Two push rods drive a mower's knives in opposite directions from one shaft, and each rod needs a piece that turns the shaft's rotation into a stroke of 26 mm. That makes 300 a year.

The shaft's seat is 25.03 mm. Both pieces sit on keys in line with each other, 8 × 7 mm to DIN 6885, which stand 3 mm out of the shaft. The two must end up with opposite strokes. The rod's big end runs on a ball bearing with a bore of 60 mm and a width of 18. Along the shaft there are 29 mm from one bearing's middle to the next, with a 7 mm collar between the pieces. The rod pushes and pulls with 2.6 kN, 20 times a second. The shaft carries 35 N m, 60 at the peak.

A disc bored 13 mm off its centre gives the 26 mm stroke. It fits inside a 60 mm bearing: on the thin side 30 − 13 − 12.5 = 4.5 mm of wall are left.

That wall decides where the keyway goes. On the thin side it would leave 1.2 mm. I put it square to the throw, where nearly 7 mm remain. This also makes both pieces alike: turn one over about its keyway and its throw points the opposite way.

It is turned from C45 bar, reamed in a jig and broached. The 25 mm bore sits on the shaft with 0.03 mm of press, so the reversing load can't work the key loose. The outside is 60.01 mm for a tight bearing seat. At 22 mm it is 2 mm wider than the bearing on each side, and it fills the space up to the collar.

The part in FreeCAD (millimetres):

```python
"""Eccentric. Its keyway lies square to the throw, so the one turned over gives the opposite throw."""

import FreeCAD as App
import Part
from FreeCAD import Vector

Z = Vector(0, 0, 1)
THROW = 13
CRANK_D = 25
ECCENTRIC_D = 60
ECCENTRIC_T = 22
ECCENTRIC_SEAT = ECCENTRIC_D + 0.01
KEY = 8
CRANK_KEY_TOP = CRANK_D / 2 + 3.3


def block(xs, ys, zs):
    """A box between the given limits."""
    return Part.makeBox(xs[1] - xs[0], ys[1] - ys[0], zs[1] - zs[0], Vector(xs[0], ys[0], zs[0]))


eccentric = Part.makeCylinder(ECCENTRIC_SEAT / 2, ECCENTRIC_T, Vector(0, -THROW, -ECCENTRIC_T / 2), Z)
eccentric = eccentric.cut(Part.makeCylinder(CRANK_D / 2, ECCENTRIC_T, Vector(0, 0, -ECCENTRIC_T / 2), Z))
eccentric = eccentric.cut(block((0, CRANK_KEY_TOP), (-KEY / 2, KEY / 2), (-ECCENTRIC_T / 2, ECCENTRIC_T / 2)))

result = eccentric.removeSplitter()
Part.show(result)
```
